- Holds down the battery of a field robot that drives over rough grass.
- The battery is 330 long, 215 wide and 98 high and weighs 10.5 kg. It stands 2 mm above a flat hatch, the datum. Lips on the hatch already hold it across its width, but not along its length.
- Two foam pads, 5 mm thick, lie between strap and battery, 140 mm to either side of the middle. They should be squeezed by about a third.
- Four M4 screws come up through the hatch, 182 mm to either side of the middle and 15 mm off the centreline.
- Strapped down, the battery slides under a floor that leaves 115 mm above the datum, then goes up through an opening 390 mm long.
- Allow for a 3 g jolt upwards. 40 a year.

A jolt of 3 g lifts the battery with 3 × 10.5 × 9.81 = 309 N. The strap is a hat of 2 mm 5052-H32 sheet, 50 mm wide, laser-cut and bent four times with a 2 mm inside radius.

The pads press 26.5 mm from the legs, so the top bends with 155 × 26.5 = 4.1 N·m and sees 123 MPa. Pressed in the middle, the same strip would yield.

The legs stand 0.5 mm off the battery's ends and stop it from sliding lengthwise. The inner height of 103.5 mm squeezes the pads from 5 to 3.5. The top ends at 105.5, under the 115 allowed.

The feet reach 24 mm outward, which makes 381 mm overall and clears the 390 mm opening. Their four 5.4 mm holes take M4 clinch nuts, so the screws need no second spanner.

CAD program (OpenSCAD, mm):

```openscad
// Battery strap.

$fn = 96;
eps = 0.01;

SHEET = 2;
BATTERY = [330, 215, 98]; STRAP_W = 50; STRAP_FOOT = 24;  // low enough to pass under the standing robot
CLINCH_HOLE = 5.4;  // M4

function unit(v) = v / norm(v);
function left(v) = [-v.y, v.x];

// Rounded corner at p between a and b, shifted to the left of the line by shift.
function bend(a, p, b, radius, shift) =
    let (
        u = unit(p - a),
        v = unit(b - p),
        turn = atan2(cross(u, v), u * v),
        s = sign(turn),
        centre = p + unit(v - u) * radius / cos(turn / 2),
        start = atan2(u.y, u.x) - 90 * s,
        steps = ceil($fn * abs(turn) / 360)
    )
    [for (i = [0:steps])
        let (angle = start + turn * i / steps)
        centre + (radius - s * shift) * [cos(angle), sin(angle)]];

function edge(line, radius, shift) =
    let (n = len(line))
    [
        line[0] + shift * left(unit(line[1] - line[0])),
        for (i = [1:n - 2]) each bend(line[i - 1], line[i], line[i + 1], radius, shift),
        line[n - 1] + shift * left(unit(line[n - 1] - line[n - 2]))
    ];

function reversed(list) = [for (i = [len(list) - 1:-1:0]) list[i]];

module bore(d, z0, z1) {
    translate([0, 0, z0 - eps])
        cylinder(d = d, h = z1 - z0 + 2 * eps);
}

// Sheet bent along a centre line, with an inside radius of one thickness.
module strip(line, thickness, width) {
    radius = 1.5 * thickness;
    rotate([90, 0, 0])
        linear_extrude(width, center = true)
            polygon(concat(
                edge(line, radius, -thickness / 2),
                reversed(edge(line, radius, thickness / 2))
            ));
}

STRAP_SPOTS = [for (x = [-1, 1], y = [-1, 1]) [x * (BATTERY.x / 2 + 17), y * 15]];

function both_ends(half) = concat(half, [for (p = reversed(half)) [-p.x, p.y]]);

STRAP_X = BATTERY.x / 2 + SHEET / 2 + 0.5;
CUSHION_T = 5;
STRAP_H = SHEET + BATTERY.z + 0.7 * CUSHION_T;
STRAP_LINE = both_ends([
    [-STRAP_X - STRAP_FOOT, SHEET / 2],
    [-STRAP_X, SHEET / 2],
    [-STRAP_X, STRAP_H + SHEET / 2]
]);

module battery_strap() {
    difference() {
        strip(STRAP_LINE, SHEET, STRAP_W);
        for (spot = STRAP_SPOTS)
            translate(spot)
                bore(CLINCH_HOLE, 0, SHEET);
    }
}

battery_strap();
```
